Eleven cables and tubes leave the side of a column and turn up into a cable chain. Please design the arm that carries the chain's fixed end and leads the lines into it. We need 60 a year.

The datum is the centre of the 50 mm cable hole in the column's side face. A foot plate, 6 mm thick and 150 x 80 mm, with a 60 mm hole, is screwed there; your part is welded to it. A 4 mm plate will close the outer end.

The chain's foot is 92 x 92 mm with a 40 x 72 mm window, the longer side pointing away from the column. It sits level, 40 mm above the datum, with its centre 55 mm from the column's face. Four M5 x 8 screws hold its 3 mm base, at ±36 mm along the column and ±30 mm outward. Chain and lines load it with about 100 N, jerks included.

The lines need a closed way and the chain needs a level seat, and a piece of rectangular tube is both. It is S235, 100 x 80 x 5 mm. Half its height is 40 mm, so its top is at the level that the chain asks for, and its 90 x 70 mm inside passes all the lines.

It is sawn to 102 mm. Behind the 6 mm foot plate it therefore reaches 108 mm from the column, past the chain foot's outer edge at 101 mm.

The top wall has a 72 x 40 mm window under the chain's own, centred 49 mm from the inner end, so the lines turn up without crossing an edge that stands in their way. Four M5 threads lie beside it in the 5 mm wall, and the 8 mm screws fill them.

The load is small: 100 N x 55 mm is only 5.5 N m. Saw, window and threads need no tooling.

The part in CadQuery (millimetres):

```python
"""Fixed bracket. The origin is the centre of its inner end, 6 mm out from the datum; x runs away from the column, z up."""

import cadquery as cq


def grid(xs, ys):
    return [(x, y) for x in xs for y in ys]


def both(half, middle=0):
    return middle - half, middle + half


COLUMN_W = 300
CHAIN_Y = -205
CHAIN_WINDOW = (40, 72)
CHAIN_SCREWS = grid(both(36), both(30))
BRACKET_W = 100
BRACKET_H = 80
BRACKET_WALL = 5
BRACKET_END_Y = -258
BRACKET_FOOT = (150, 80, 6)
FIXED_BRACKET_L = -BRACKET_END_Y - COLUMN_W / 2 - BRACKET_FOOT[2]


def box_section(w, h, wall, length):
    """Cold-formed hollow section, EN 10219."""
    outer = cq.Workplane("YZ").rect(w, h).extrude(length).edges("|X").fillet(2 * wall)
    inner = (
        cq.Workplane("YZ")
        .rect(w - 2 * wall, h - 2 * wall)
        .extrude(length)
        .edges("|X")
        .fillet(wall)
    )
    return outer.cut(inner)


length = FIXED_BRACKET_L
x = length + BRACKET_END_Y - CHAIN_Y

top_wall = cq.Workplane("XY", origin=(x, 0, BRACKET_H / 2 - BRACKET_WALL))
window = (
    top_wall.rect(*CHAIN_WINDOW[::-1])
    .extrude(BRACKET_WALL)
    .edges("|Z")
    .fillet(6)
)
screws = (
    cq.Workplane("XY", origin=(x, 0, BRACKET_H / 2 - BRACKET_WALL))
    .pushPoints([(v, u) for u, v in CHAIN_SCREWS])
    .circle(5 / 2)
    .extrude(BRACKET_WALL)
)

result = box_section(BRACKET_W, BRACKET_H, BRACKET_WALL, length).cut(window).cut(screws)
```
